Four swinging legs carry the corners of a wooden robot. Each needs a vertical member that ends as the foot, so 120 a year.

Heights are from the floor. A horizontal arm, 12 mm wide and 3 mm thick, meets the inner face with its underside at 46 mm and its top at 49 mm. The member ends level with the arm's top. Below the arm a 3 mm thick brace fills the corner and reaches 11 mm down; its tongue, 1 mm high, runs along the upper 9 mm of that and 1 mm further up, into the arm.

The foot carries 1.35 N and drags on the floor with as much in any direction. If a pupil holds it, the drive pushes 3.6 N fore and aft. Dry classrooms.

The piece is a 49 mm length of 12 x 3 mm pine strip, flush with the arm's top. The 12 mm side lies fore and aft, where the larger push acts: 3.6 x 46 = 166 N mm on 3 x 12²/6 = 72 mm³ is 2.3 N/mm².

Inward and outward it bends the thin way, but only by the floor's drag, and the brace supports it from 35 mm up. That gives 1.35 x 35 = 47 N mm. Even if only the 2 mm behind the groove counted, the stress would be 47/(12 x 2²/6) = 6 N/mm², low for pine along the grain.

The groove for the tongue is 3.1 mm wide and 1 mm deep, on the centre line of the inner face. It has round ends, as the cutter leaves them, and stops short of the top. The foot is the square-sawn end.

The model, in CadQuery:

```python
"""Corner upright. Origin at the foot, on the outer face; x runs up the leg and z inward. The groove takes the brace's tongue."""

import cadquery as cq

STRIP_T = 3
LEG_W = 12
PLAY = 0.1  # by which the groove is wider than the tongue
GROOVE_W, GROOVE_DEEP = STRIP_T + PLAY, 1  # the glue groove
LEG_H = 49
TONGUE_L = 9
ARM_Z = LEG_H - STRIP_T

blank = cq.Workplane("XY").box(LEG_H, LEG_W, STRIP_T, centered=(False, True, False))
start = ARM_Z - TONGUE_L
end = ARM_Z + GROOVE_DEEP

result = (
    blank.faces(">Z")
    .workplane(origin=((start + end) / 2, 0, 0))
    .slot2D(end - start + GROOVE_W, GROOVE_W)
    .cutBlind(-GROOVE_DEEP)
)
```
